Each of the robot's two axles hangs between a pair of cross bars, and all four bars should be one part: 80 a year. Take the pivot as datum, on the robot's centreline at wheel-centre height.

The axle's cradle has flat sides 44 mm fore and aft of the pivot; leave 2 mm beside it for shims. The bar spans the steel chassis, 395 mm wide inside, whose lower edge is 39 mm below the pivot.

A 9.97 mm pivot bolt passes through both bars. At the rear axle, 9.97 mm pins in the cradle, 100 mm to each side, must stop its rocking at 2 degrees. At the front axle, M8 screws 150 mm to each side lock it to the bar. A belly pan is screwed on from below with M5 at ±120 mm, 65 mm from the pivot, level with the chassis edge.

Worst load: 540 N upward at the pivot. Expect floor dirt and splashes.

An angle gives a deep web for the pivot and a flat foot for the pan from one bend. I laser it from 4 mm S235, fold it and weld its ends to the chassis. Bare, it would rust from the splashes, so it is painted with the chassis after welding, its threads masked. The web stands 46 mm from the pivot and is 84 mm deep; the foot is 30 mm wide.

The holes let one part serve both axles. The pivot gets 10.2 mm. For 2 degrees at 100 mm a pin must move 3.5 mm each way, so its hole is 9.97 + 7 = 17 mm. The locking screws get 9 mm. In the foot, 6.4 mm holes take M5 clinch nuts.

Two windows of 52 × 36 mm lighten the web. At their inner edge the moment is 270 × 171 = 46 N m. The web left there has a section modulus of about 4,300 mm³, which gives 11 MPa, and shear across the window adds about 9. Steel of 235 MPa has ample reserve.

The model, in CadQuery:

```python
"""Axle bar. An angle across the hull on each side of an axle. Pins in the wide holes limit the rear axle; screws in the narrow ones draw the front axle against its outer bar."""

import cadquery as cq

WHEEL_R = 127
CRADLE_T, CRADLE_HALF = 4, 40
CRADLE_SIDE_X, CRADLE_STOP_X, CRADLE_LOCK_X = 52, 100, 150
BAR_T, BAR_GAP, BAR_TOP, BAR_FOOT = 4, 2, 172, 30
BAR_EYE, BAR_STOP_D = 10.2, 17
BAR_PAN_X, BAR_PAN_Y = 120, 19
BAR_WINDOW = (52, 36)
PIVOT_BOLT_M = 8  # ISO 7379
HULL_T, HULL_HALF, HULL_LOW = 2.5, 200, 88
CLEAR = {2.5: 2.9, 3: 3.4, 4: 4.5, 5: 5.5, 6: 6.6, 8: 9}
CLINCH = {4: (5.4, 7.9, 2), 5: (6.4, 8.7, 2), 6: (8.7, 11, 4)}  # hole, body, height
SIDES = (1, -1)

BAR_Y = CRADLE_HALF + CRADLE_T + BAR_GAP
PAN_SCREWS = [(k * BAR_PAN_X, BAR_Y + BAR_PAN_Y) for k in SIDES]

low = HULL_LOW - WHEEL_R
top = BAR_TOP - WHEEL_R

# The bent angle; the inside radius is one thickness
bar = (
    cq.Workplane("YZ")
    .polyline([
        (BAR_Y, top),
        (BAR_Y, low),
        (BAR_Y + BAR_FOOT, low),
        (BAR_Y + BAR_FOOT, low + BAR_T),
        (BAR_Y + BAR_T, low + BAR_T),
        (BAR_Y + BAR_T, top),
    ])
    .close()
    .extrude(HULL_HALF - HULL_T, both=True)
)
bar = bar.edges(cq.selectors.NearestToPointSelector((0, BAR_Y + BAR_T, low + BAR_T))).fillet(BAR_T)
bar = bar.edges(cq.selectors.NearestToPointSelector((0, BAR_Y, low))).fillet(2 * BAR_T)

# Windows
web = cq.Workplane("XZ", origin=(0, BAR_Y, 0))
windows = (
    web.pushPoints([(k * CRADLE_SIDE_X, (low + top) / 2) for k in SIDES])
    .rect(*BAR_WINDOW)
    .extrude(-BAR_T)
    .edges("|Y")
    .fillet(14)
)
bar = bar.cut(windows)

# Holes for the pivot, the stop pins and the lock screws
bar = (
    bar.copyWorkplane(cq.Workplane("XZ", origin=(0, BAR_Y, 0)))
    .pushPoints([(0, 0)])
    .circle(BAR_EYE / 2)
    .cutBlind(-BAR_T)
    .pushPoints([(k * CRADLE_STOP_X, 0) for k in SIDES])
    .circle(BAR_STOP_D / 2)
    .cutBlind(-BAR_T)
    .pushPoints([(k * CRADLE_LOCK_X, 0) for k in SIDES])
    .circle(CLEAR[PIVOT_BOLT_M] / 2)
    .cutBlind(-BAR_T)
)

# Holes for self-clinching nuts
bar = (
    bar.copyWorkplane(cq.Workplane("XY", origin=(0, 0, low)))
    .pushPoints(PAN_SCREWS)
    .circle(CLINCH[5][0] / 2)
    .cutBlind(BAR_T)
)

result = bar
```
